Between a sweeping robot's roller brush and its debris bin stands a wall, between steel side plates 494 mm apart and reaching up to a deck at z = 201 mm above the floor. Debris passes through it into the bin's inlet, 380 mm wide and from z = 40 to 124, around which a foam seal 404 × 102 mm is bonded; two M5 magnets at x = ±195, z = 162 pull the bin on with 40 N each. Below, it carries a rubber pickup lip 396 mm wide that must stand at 60° to the floor, held by M4 screws at x = ±60 and ±180, between moving roller arms whose inner faces are at x = ±204; 400 a year are needed, in constant dust.

The wall carries little load, so 2 mm S235 is enough. It is laser cut, bent once, and coated with the welded frame.

The plate fills the full 494 mm and stops 0.5 mm under the deck. Its opening is 380 × 82 mm, from z = 42 to 124, and leaves a land for the seal: 12 mm at the sides, 10 mm above and about 8 mm below, where the bend begins.

At z = 33 the sheet bends forward into a 20 mm flange at 60° to the floor, which sets the lip's angle without a separate bracket. The flange is only 400 mm wide, so it passes between the roller arms with 4 mm a side.

Sheet of 2 mm can't hold an M4 thread, so the lip's four holes are 5.4 mm for clinch nuts. The magnets' studs go through 5.5 mm holes. Two 150 × 36 mm windows above the seal save about 0.17 kg and lie outside the air path.

The model, in CadQuery:

```python
"""Bulkhead."""

import math
import cadquery as cq

SIDES = (1, -1)
INLET_HALF, INLET_ZS = 190, (40, 124)
MAGNET_X = 195
MAGNET_Z = 162

THIN = 2
THIN_R = 2
CLEAR = {3: 3.4, 4: 4.5, 5: 5.5, 6: 6.6, 8: 9}
CLINCH = {3: 4.2, 4: 5.4, 5: 6.4, 6: 8.7}  # holes for clinch nuts: sheet alone holds a thread only where it is as thick as the screw

PLATE_X = 247
BULKHEAD_Y = 41.5
TRAY_Z = 201
WIDE_SKIRT_L = 396
WIDE_SKIRT_PITCH = 120
LIP_KNEE = 33
LIP_SLOPE = 60
LIP_LENGTH = 20
LIP_ROW = 13
WIDE_ROW = [(WIDE_SKIRT_PITCH * (k - 1.5), -LIP_ROW) for k in range(4)]

y = BULKHEAD_Y + THIN / 2
c, s = math.cos(math.radians(LIP_SLOPE)), math.sin(math.radians(LIP_SLOPE))
end_y, end_z = y - LIP_LENGTH * c, LIP_KNEE - LIP_LENGTH * s
half = THIN / 2
mitre = half * math.tan(math.radians(90 - LIP_SLOPE) / 2)
outer = (y + half, LIP_KNEE - mitre)
inner = (y - half, LIP_KNEE + mitre)

# under the bulkhead's lower flange
lip = (
    cq.Workplane("YZ")
    .polyline([
        (y + half, 60),
        outer,
        (end_y + half * s, end_z - half * c),
        (end_y - half * s, end_z + half * c),
        inner,
        (y - half, 60),
    ])
    .close()
    .extrude(WIDE_SKIRT_L / 2 + 2, both=True)
    .edges(cq.selectors.NearestToPointSelector((0, *outer)))
    .fillet(THIN_R + THIN)
    .edges(cq.selectors.NearestToPointSelector((0, *inner)))
    .fillet(THIN_R)
)
lip_holes = (
    cq.Workplane(cq.Plane(origin=(0, y, LIP_KNEE), xDir=(-1, 0, 0), normal=(0, s, -c)))
    .pushPoints(WIDE_ROW)
    .circle(CLINCH[4] / 2)
    .extrude(5, both=True)
)

front = cq.Workplane("XZ", origin=(0, BULKHEAD_Y, 0))
plate_bottom, plate_top = LIP_KNEE + 4, TRAY_Z - 0.5
plate = (
    front.center(0, (plate_bottom + plate_top) / 2)
    .rect(2 * PLATE_X, plate_top - plate_bottom)
    .extrude(-THIN)
)
inlet = (
    front.center(0, sum(INLET_ZS) / 2 + 1)
    .rect(2 * INLET_HALF, INLET_ZS[1] - INLET_ZS[0] - 2)
    .extrude(-THIN)
    .edges("|Y")
    .fillet(10)
)
# save weight
windows = (
    front.pushPoints([(side * 85, 170) for side in SIDES])
    .rect(150, 36)
    .extrude(-THIN)
    .edges("|Y")
    .fillet(10)
)
magnet_holes = (
    front.pushPoints([(side * MAGNET_X, MAGNET_Z) for side in SIDES])
    .circle(CLEAR[5] / 2)
    .extrude(-THIN)
)

result = plate.union(lip).cut(inlet).cut(windows).cut(lip_holes).cut(magnet_holes)
```
